- One plate design is to hold parts endwise on three shaft ends of a cart's drive axle. Two axles a cart; 360 plates a year.
- All three ends have three M12 threads on a 40 mm circle.
- End 1: a 70 mm shaft in a gearbox's hollow shaft, 95 mm outside. The shaft ends 2 mm inside it.
- End 2: a 70 mm shaft flush with the flange it drives, at the bottom of a 125 mm bore.
- End 3: a 100 mm journal that ends 2 mm short of a bearing's inner ring. The ring's side face is 117 mm outside, and the outer ring must stay free.
- Axial load 10 kN. Some grease, indoor air.

The bearing sets the diameter. The plate must overlap a 100 mm bore but stay on a 117 mm ring face, so it is 116 mm. That also enters the 125 mm bore with 4.5 mm all round and covers the 95 mm hollow shaft. One piece then fits all three ends.

Thickness is 15 mm, because at two of the ends the plate bridges a 2 mm gap and is loaded only at its rim. With 10 kN, half of it acts about 34 mm from the plate's middle line. Across 102 mm of metal that makes some 45 MPa. The bolts' own pull bends the plate more. At the usual 80 N m each M12 pulls some 33 kN, 100 kN in all. Half of that at 34 mm, less one bolt's pull at 17 mm, makes some 300 MPa, and S235 yields at 235. So the bolts must be tightened to only 30 N m, with thread lock. The three then pull some 37 kN, still well over the load, and the plate sees about 110 MPa, or at most 155 with the load on top.

Three 13.5 mm holes take the M12 bolts. The plate is flat and needs no fit, so it is laser-cut, tumbled to take off the edges, and zinc plated.

The part in FreeCAD (millimetres):

```python
"""Shaft end plate."""

import math
import FreeCAD as App
import Part
from FreeCAD import Vector

END_PLATE_D = 116
END_PLATE_T = 15
END_BOLTS = 40
CLEARANCE = {3: 3.4, 4: 4.5, 5: 5.5, 6: 6.6, 8: 9, 10: 11, 12: 13.5, 16: 17.5, 20: 22}


def circle_of(diameter, count, start=0):
    """The places of holes on a bolt circle."""
    return [(diameter / 2 * math.cos(a), diameter / 2 * math.sin(a)) for a in (math.radians(start + 360 * k / count) for k in range(count))]


END_HOLES = circle_of(END_BOLTS, 3, 60)

plate = Part.makeCylinder(END_PLATE_D / 2, END_PLATE_T, Vector(0, 0, -END_PLATE_T / 2))
holes = [Part.makeCylinder(CLEARANCE[12] / 2, END_PLATE_T + 2, Vector(x, y, -END_PLATE_T / 2 - 1)) for x, y in END_HOLES]

result = plate.cut(holes)
Part.show(result)
```
